Please design the shell of a control cabinet for a driverless truck: back, roof and floor. Side walls are separate plates, 1.9 mm thick, and the door is a tray 786 wide, 347 high and 37 deep.

Datum: the mounting face, the centreline, and heights from the cabinet's middle.
- Mounting: four M6 screws at ±355, ±140, into a 6.35 mm steel plate that lies behind the whole back. The plate also has M5 threads for the rail, at -320, -180 and -35, 84.5 above the middle, and for the computer, at 52 and 248, 37.5 below the middle and 126.5 above. Plus is to the right, seen from the door.
- Inside: rail-mounted units 110 deep plus plugs and cable bends, a computer 220 x 150 x 60, and a circuit board. All are fixed on the back.
- Door's front face at 236 mm. It hangs from the roof on two hinges, with M5 screws 184 from the datum face at ±243 and ±277.
- Two latch cams at ±231 turn between 194 and 197 mm and reach down to 161.5 below the middle. They need something to catch behind.
- Cables: two 32 mm grommets in the back at ±320, 4.5 above the middle; one of 25 mm in the roof, 119 out.

Contents and door weigh some 15 kg. The air inside must breathe. Indoor, dusty. 300 a year.

Back, roof and floor are one piece of sheet, so the shell needs two bends instead of two welded seams, and the roof has no seam along the back. It is 1.9 mm DC01, laser-cut and folded to a U, 786 x 347 and 199 deep. With the 37 mm door that makes 236.

The floor's front edge folds up once more into a lip 22 mm high. The latch cams catch behind it with about 10 mm of overlap, and it stiffens the long free edge. The lip stops 3.8 mm short of each end to leave room for the side walls.

The sheet is too thin for threads. The hinge holes are therefore 6.4 mm, for press-in M5 nuts, and the rail and computer are screwed through clearance holes into what lies behind the back. The board's 4.2 mm holes take press-in standoffs.

A 16.2 mm hole in the floor takes a vent plug, through which the cabinet breathes. Facing down, it gathers no dust.

CAD program (build123d, mm):

```python
"""Cabinet. Back, roof and floor, with a lip for the latches. Its back lies on z = 0; x runs across the truck and y up from the ground, with the cabinet's middle at y = 1635.5."""

from build123d import *

SIDES = (-1, 1)
UP = (0, 0, 1)
FAR = (0, 1, 0)
NEAR = (0, -1, 0)
T2 = 1.9
T3 = 3.04
T5 = 4.76
T6 = 6.35
BEND_R = {T2: 2, T3: 3.5, T5: 8, T6: 11}
CLEAR = {4: 4.5, 5: 5.5, 6: 6.6, 8: 9, 10: 11, 12: 13.5, 16: 17.5}
CLINCH = {5: (6.4, 8.7, 2), 6: (8.7, 11, 4)}  # hole, body and height of a self-clinching nut
POST_DEPTH = 3 * IN
POST_FRONT = 405
POST_REAR = POST_FRONT + POST_DEPTH
CABINET_WIDTH, CABINET_HEIGHT, CABINET_Z, CABINET_DEPTH = 786, 347, 1635.5, 199
CABINET_HOLES = [(a * 355, CABINET_Z + b * 140) for a in SIDES for b in SIDES]
INLETS, INLET_D = [(s * 320, 1640) for s in SIDES], 32
VENT_AT = (611, -180)
HINGE_X, HINGE_Y, HINGE_PITCH = (665, 696), 260, (-17, 17)
HINGE_HOLES = [s * HINGE_Y + d for s in SIDES for d in HINGE_PITCH]
RAIL_Z = 1720
RAIL_HOLES = (-320, -180, -35)
BOARD_AT = (-200, 1545)
BOARD_SIZE = (150, 100, 1.6)
BOARD_HOLES = [(a * (BOARD_SIZE[0] / 2 - 5), b * (BOARD_SIZE[1] / 2 - 5)) for a in SIDES for b in SIDES]
LIDAR_X = 600
CONTACTOR = {"in": (0, 34), "out": (0, -34), "coil": (-14, 0)}
PANEL_UNITS = {
    "Traction controller": ((-320, 730), (140, 160, 60), {"plus": (45, 55), "minus": (45, 10), "U": (-25, -55), "V": (0, -55), "W": (25, -55), "data": (-45, 55), "feedback": (-45, 0), "STO": (52, -30)}),
    "Steering drive": ((-188, 730), (80, 120, 45), {"supply": (15, 40), "motor": (-18, -40), "feedback": (18, -40), "STO": (-22, 0)}),
    "Converter": ((-107, 730), (70, 120, 45), {"in": (0, -35), "out": (0, 35)}),
    "Distribution block": ((-21, 730), (90, 150, 45), {"harness": (-28, 60), "traction": (28, 60), "steering": (-28, 30), "24 V": (0, 30), "edge": (-28, 0), "key": (0, 0), "switched": (28, 0),
                                                       "converter": (-28, -30), "battery": (0, -30), "plus": (28, -30), "switches": (-28, -60), "minus": (0, -60)}),
    "Main fuse": ((47, 730), (34, 120, 35), {"in": (0, -42), "out": (0, 42)}),
    "Main contactor": ((95, 730), (50, 90, 70), {**CONTACTOR, "mirror": (14, 0)}),
    "Second contactor": ((150, 730), (50, 90, 70), {**CONTACTOR, "mirror": (14, 0)}),
    "Pump contactor": ((205, 730), (50, 90, 70), CONTACTOR),
    "Stop terminal": ((-300, 550), (100, 70, 36), {"cabinet": (-32, 18), "STO": (0, 18), "coils": (32, 18), "brake": (-32, -18), "valve": (0, -18), "mirrors": (32, -18)}),
    "Computer": ((150, 1680), (220, 150, 60), {"supply": (-85, 45), "network": (-85, 0), "screen": (-85, -45), "CAN": (-55, 45)}),
}


def rod(d, start, way, length, mode=Mode.ADD):
    with Locations(Plane(start, z_dir=way)):
        Cylinder(d / 2, length, align=(Align.CENTER, Align.CENTER, Align.MIN), mode=mode)


def bore(d, start, way, length):
    rod(d, start, way, length, Mode.SUBTRACT)


def holes(d, points):
    """Round holes in the open sketch."""
    with Locations(*points):
        Circle(d / 2, mode=Mode.SUBTRACT)


def bend(edge, span, t, r, angle=90):
    """Bends a sheet on from an edge (x along it, y off the sheet, z to the inside) and gives the plane of the next face."""
    axis = Axis(edge.from_local_coords((0, 0, r)), edge.x_dir)
    with BuildSketch(Plane(edge.origin, x_dir=edge.x_dir, z_dir=-edge.y_dir)) as cut:
        with Locations((span[0], -t)):
            Rectangle(span[1] - span[0], t, align=Align.MIN)
    revolve(cut.sketch, axis, angle)
    return Plane(edge.location * Pos(0, 0, r) * Rot(angle, 0, 0) * Pos(0, 0, -r))


def flange(edge, span, t, r, length, angle=90, wing=0):
    """A bend and a straight flange, which may be a wing wider at both ends; gives the plane of its far edge."""
    face = bend(edge, span, t, r, angle)
    with BuildSketch(face) as leg:
        with Locations((span[0] - wing, 0)):
            Rectangle(span[1] - span[0] + 2 * wing, length, align=Align.MIN)
    extrude(leg.sketch, t, dir=-face.z_dir)
    return Plane(face.location * Pos(0, length, 0))


def edge_at(point, outward, inside=UP):
    return Plane(point, x_dir=Vector(outward).cross(Vector(inside)), z_dir=inside)


CABINET_TOP = CABINET_Z + CABINET_HEIGHT / 2


def unit_holes(name):
    (y, z), (width, height, _), _ = PANEL_UNITS[name]
    across = (-width / 2 + 12, width / 2 - 12) if width > 100 else (0,)
    return [(y + a, z + b * (height / 2 + 7)) for a in across for b in SIDES]


r, half, high = BEND_R[T2], CABINET_WIDTH / 2, CABINET_HEIGHT / 2
flat, lip = high - r - T2, half - 2 * T2
with BuildPart() as cabinet:
    with BuildSketch():
        with Locations((0, CABINET_Z)):
            Rectangle(CABINET_WIDTH, 2 * flat)
        holes(CLEAR[6], CABINET_HOLES)
        holes(CLEAR[5], [(y, RAIL_Z) for y in RAIL_HOLES] + unit_holes("Computer"))
        holes(INLET_D, INLETS)
        holes(4.2, [(BOARD_AT[0] + u, BOARD_AT[1] + v) for u, v in BOARD_HOLES])
    extrude(amount=T2)
    flange(edge_at((0, CABINET_Z + flat, T2), FAR), (-half, half), T2, r, CABINET_DEPTH - r - T2)
    floor = flange(edge_at((0, CABINET_Z - flat, T2), NEAR), (-half, half), T2, r, CABINET_DEPTH - 2 * (r + T2))
    flange(floor, (-lip, lip), T2, r, 18)
    for d, y, x in [(CLINCH[5][0], y, HINGE_X[0]) for y in HINGE_HOLES] + [(25, 0, LIDAR_X)]:
        bore(d, (y, CABINET_TOP, x - POST_REAR), NEAR, T2)
    bore(16.2, (VENT_AT[1], CABINET_Z - high, VENT_AT[0] - POST_REAR), FAR, T2)

result = cabinet.part
```
